Seal a round 6.5 mm encoder lead where it enters a motor's cover, against coolant spray and at up to 100 °C. The seat is a 9.6 mm hole, 4.6 mm deep from the cover's face. A hexagonal ferrule, 7.6 mm across flats and crimped on the lead, fills its lowest 2.2 mm, and a screwed plate with a 6.7 mm hole closes it flush with the face. The ferrule passes a lead's tug of 50 N on through this part to the plate. 20,000 are needed a year, and each is pushed in by hand.

The seal has to press on the lead and on the hole at once, so I use a plain ring of NBR, pressed in a mould.

The bore is 5.9 mm, 0.6 mm under the lead, so it grips before anything is screwed down. Outside, the ring grows from 9.5 to 9.6 mm over its length. The taper of 1 degree lets the ring leave a mould that parts at the wide end. A plain small end wouldn't start easily in the hole: the lead swells it to √(9.5² + 6.5² − 5.9²), about 9.9 mm, which is 0.3 mm too wide. So this end has an outside chamfer of 0.4 mm, which brings its tip to about 9.1 mm on the lead.

Between ferrule and plate there is 2.4 mm. The ring is 3 mm long when free, but about 3.4 mm once it is held between lead and hole, so the plate squeezes it by about 1 mm. Rubber keeps its volume. The ring has about 131 mm³ and the space round the lead 94 mm³. The surplus of 37 mm³ can go beside the ferrule's flats, where about 49 mm³ is free.

The model, in CadQuery:

```python
"""Encoder lead bush. z = 0 is its small end, which lies on the ferrule; z runs outward to the plate."""

import math
import cadquery as cq

ENCODER_LEAD_D = 6.5
GLAND_D, GLAND_L, GLAND_SQUEEZE = 9.6, 2.4, 0.6
BUSH_GRIP = 0.6
BUSH_LEAD_IN = 0.4  # starts the small end in the hole, though the lead swells it


def tan(angle):
    return math.tan(math.radians(angle))


def cored(d, depth, draft):
    """A solid cone from z = 0 up, d wide at its foot; a negative draft widens it upward."""
    return cq.Workplane(obj=cq.Solid.makeCone(d / 2, d / 2 - depth * tan(draft), depth))


bush = (
    cored(GLAND_D - 0.1, GLAND_L + GLAND_SQUEEZE, -1)
    .faces("<Z")
    .edges()
    .chamfer(BUSH_LEAD_IN)
    .faces(">Z")
    .workplane(origin=(0, 0, 0))
    .hole(ENCODER_LEAD_D - BUSH_GRIP)
)

result = bush
```
